The clip that pairs two SC plugs is open underneath, and this piece shuts it. People on site must be able to take it out with bare hands, under 30 N, to swap the plugs. It should refuse to close if a plug lies upside down.

Datum: the adapter's latch plane for x, the plugs' axes for z. The clip runs from x = -10.5 to -23.0 and down to z = -5.1. Its opening is 21.89 mm wide, with a groove 0.4 deep along each side wall, deepest at z = -4.4 to -4.5. The pockets end at z = -3.75. The wall between them has a slot 1.6 mm wide and 10.1 long.

The plugs are 12.7 mm apart. Underneath, each has pads 3.0 mm wide and 0.5 high, at x = -10.6 to -12.5 and -19.5 to -21.6; the pads on top are 4.0 wide. Make it V-0, for 400,000 clips a year.

I make it a flat plate, 1.36 mm thick, that fills the opening flush. PBT-GF30 V0 keeps it stiff, since the clip's side walls do the bending. Parting the mould on the barbs' crests lets two plain plates form it.

Each long edge is a 0.4 mm barb with a ramp both ways. The way in is about 31° and the way out 45°, so it shuts more easily than it opens, yet still comes out by hand. A notch 5.0 mm long and 1.2 deep in each edge lets a thumbnail ease the side wall off. The 30 N limit needs a test.

Grooves for the lower pads are 3.3 mm wide. They take a 3.0 mm pad but not a 4.0 mm one, so an inverted plug holds the floor open. The plate left between the grooves, 6.7 mm long, locks the plugs lengthwise. A tongue 1.4 mm wide and 1.5 high locates the floor in the middle wall.

CAD program (OpenSCAD, mm):

```openscad
// Clip floor.

$fn = 96;

EPS = 0.01;
DRAFT = 0.5;
PLAY = 0.1;  // a side, between mouldings
PITCH = 12.7;  // IEC 61754-4 duplex
GRIP_W = 8.89;
GRIP_H = 7.29;
PAD_H = 0.5;
WAIST_FRONT = -12.5;
WAIST_REAR = -19.5;
PAD_W = 3.0;  // below, narrower than above, so that the clip shuts flush only on plugs that lie key up
CLIP_H = 10.2;
CLIP_L = 12.5;
CLIP_FRONT = -10.5;
CLIP_MIDDLE = CLIP_FRONT - CLIP_L / 2;
CLIP_END = CLIP_FRONT - CLIP_L;
CLIP_WALL = 1.2;
HOLLOW_W = 1.6;
CLIP_PLAY = 0.15;  // lets each plug find its port
POCKET_W = GRIP_W + 2 * CLIP_PLAY;
POCKET_H = GRIP_H + 2 * PLAY;
CLIP_ENDS = [[CLIP_FRONT, WAIST_FRONT - CLIP_PLAY], [CLIP_END, WAIST_REAR + CLIP_PLAY]];  // each end, and the catch's face toward it
FLOOR_W = PITCH + POCKET_W;
BARB = 0.4;
BARB_LAND = 0.2;
BARB_CREST = 0.1;
TONGUE_H = 1.5;
NAIL_L = 5.0;
NAIL_W = 1.2;

// A block with rounded corners that narrows by the taper on its way up.
module rounded_block(width, height, radius, length, taper) {
    hull()
        for (x = [-1, 1], y = [-1, 1])
            translate([x * (width / 2 - radius), y * (height / 2 - radius), 0])
                cylinder(h = length, r1 = radius, r2 = radius - length * tan(taper));
}

// Each edge is a barb with a ramp both ways, the steeper on its way out.
module floor_section(width) {
    land = BARB_LAND - CLIP_H / 2;
    for (side = [0, 1])
        mirror([side, 0])
            polygon([
                [0, -CLIP_H / 2], [width / 2, -CLIP_H / 2], [width / 2, land], [width / 2 + BARB, land + BARB],
                [width / 2 + BARB, land + BARB + BARB_CREST], [width / 2, -POCKET_H / 2], [0, -POCKET_H / 2]
            ]);
}

// Room for both grips' pads, from one end of the clip as far as the catch.
module pad_grooves(end, catch) {
    for (side = [-1, 1])
        translate([catch, side * PITCH / 2, -POCKET_H / 2])
            rotate([90, 0, sign(end - catch) * 90])
                rounded_block(PAD_W + 2 * CLIP_PLAY, 2 * PAD_H, 0.15, abs(end - catch) + EPS, -DRAFT);
}

// a tongue locates it in the dividing wall
module tongue() {
    translate([CLIP_MIDDLE, 0, -POCKET_H / 2 - EPS])
        rounded_block(CLIP_L - 2 * CLIP_WALL - 2 * PLAY, HOLLOW_W - 2 * PLAY, 0.4, TONGUE_H + EPS, 5);
}

// notches, where a thumbnail eases a side wall off its barb
module notches() {
    for (side = [-1, 1])
        translate([CLIP_MIDDLE, side * FLOOR_W / 2, -CLIP_H / 2 - EPS])
            linear_extrude(CLIP_H / 2 + EPS)
                offset(r = 0.6) offset(delta = -0.6)
                    square([NAIL_L, 2 * NAIL_W], center = true);
}

difference() {
    union() {
        translate([CLIP_END, 0, 0])
            rotate([90, 0, 90])
                linear_extrude(CLIP_L)
                    floor_section(FLOOR_W);
        tongue();
    }
    notches();
    for (e = CLIP_ENDS)
        pad_grooves(e[0], e[1]);
}
```
